A mower's cutting deck hangs on swinging cranks. This one takes the push of an electric actuator and raises a front corner. Datum: the pivot's centre, x rearward, z up, at 0 degrees of swing.

- It swings from -25 to +14 degrees on a bronze bush of 17.85 mm outside diameter at (0, 0).
- A second such bush at (205, -85) carries the deck.
- An 8 mm clevis pin at (18, 73) brings in 1,500 N from the actuator, whose rod lies 28 mm outboard of the crank, middle to middle. A 6 mm cheek, 41.5 mm outboard and welded to the cross tube, holds the pin's outer end. On the same pin a tie rod's fork straddles the crank; its slot is 8 mm wide and runs 32 mm rearward from the pin.
- A 22 mm cross tube at (-21, 114) is fixed to it and joins it to the crank on the other side; the pins and pivots of both sides must line up.
- Worst case: one deck corner jams and the torque of both actuators, 226 N m, comes through this crank.
- Wet grass and dust.
- 800 a year are needed.

The actuator pushes 28 mm outboard of the crank. The cheek and the cross tube take up the 1,500 N x 28 mm = 42 N m that this makes, so the main forces on the crank lie in its own plane and a flat plate is enough. It is laser-cut from 6 mm S235, which welds readily to the cross tube and runs in the fork's 8 mm slot with 1 mm on each side.

The outline wraps each hole: 20 mm radius at the pivot, 16 at the deck bush, 13 at the clevis pin and 16 at the tube. The weakest section is across the pivot's 18 mm hole. There (40³ - 18³) x 6 / 12 / 20 = 1,454 mm³, and 226 N m makes 155 MPa, below the 235 MPa yield. A 15 mm fillet eases the inner corner between arm and lever. The arm has a slight knee at (130, -66).

Welding pulls plates out of line. The bush holes are therefore reamed to 18 mm, which leaves 0.15 mm of play on the bushes, and the 8.2 mm pin hole drilled through crank and cheek together, after the cranks and cheeks are on their tube. The tube's hole has 0.3 mm of clearance for assembly.

The part in FreeCAD (millimetres):

```python
"""Front crank, drawn flat about its pivot: x points rearward, y is the brief's z, and the plate's middle lies at z = 0."""

import math
import FreeCAD as App
import Part
from FreeCAD import Vector

PIN_HOLE = 8.2
CRANK_T = 6
CRANK_HUB_R = 20
CRANK_PIN, CRANK_PIN_R = (18, 73), 12  # actuator and tie rod, from the pivot
CRANK_TUBE, CRANK_TUBE_R = (-21, 114), 16
CRANK_ARM, CRANK_ARM_R, CRANK_KNEE = (205, -85), 16, (130, -66, 17)  # the rear crank has the same arm, and there the knee passes under a track motor
CROSS_TUBE_D = 22
BUSH_D = 18


def wrap(circles):
    """The arcs and straights of a band round circles (x, y, radius), which are listed anticlockwise."""
    normals = [math.atan2(b[1] - a[1], b[0] - a[0]) - math.acos((a[2] - b[2]) / math.dist(a[:2], b[:2])) for a, b in zip(circles, circles[1:] + circles[:1])]
    on = lambda c, angle: Vector(c[0] + c[2] * math.cos(angle), c[1] + c[2] * math.sin(angle), -CRANK_T / 2)
    edges = []
    for k, c in enumerate(circles):
        start, end = normals[k - 1], normals[k]
        edges.append(Part.Arc(on(c, start), on(c, start + (end - start) % math.tau / 2), on(c, end)).toShape())
        edges.append(Part.LineSegment(on(c, end), on(circles[(k + 1) % len(circles)], end)).toShape())
    return edges


def hull(*circles):
    return Part.Face(Part.Wire(wrap(list(circles)))).extrude(Vector(0, 0, CRANK_T))


def hole(centre, radius):
    return Part.makeCylinder(radius, CRANK_T + 2, Vector(*centre, -CRANK_T / 2 - 1))


head = [(*CRANK_PIN, CRANK_PIN_R + 1), (*CRANK_TUBE, CRANK_TUBE_R)]

hub = (0, 0, CRANK_HUB_R)
plate = hull(hub, CRANK_KNEE).multiFuse([
    hull(CRANK_KNEE, (*CRANK_ARM, CRANK_ARM_R)),
    hull(hub, *head),
]).removeSplitter()

# the inner corner between the arm and the head
upright = [e for e in plate.Edges if len(e.Vertexes) == 2 and abs(e.CenterOfMass.z) < 1e-6]
corner = min(upright, key=lambda e: e.CenterOfMass.distanceToPoint(Vector(CRANK_HUB_R * 1.3, CRANK_HUB_R / 2, 0)))
plate = plate.makeFillet(15, [corner])

for centre, radius in (
    ((0, 0), BUSH_D / 2),
    (CRANK_ARM, BUSH_D / 2),
    (CRANK_PIN, PIN_HOLE / 2),
    (CRANK_TUBE, CROSS_TUBE_D / 2 + 0.15),
):
    plate = plate.cut(hole(centre, radius))

result = plate
Part.show(result)
```
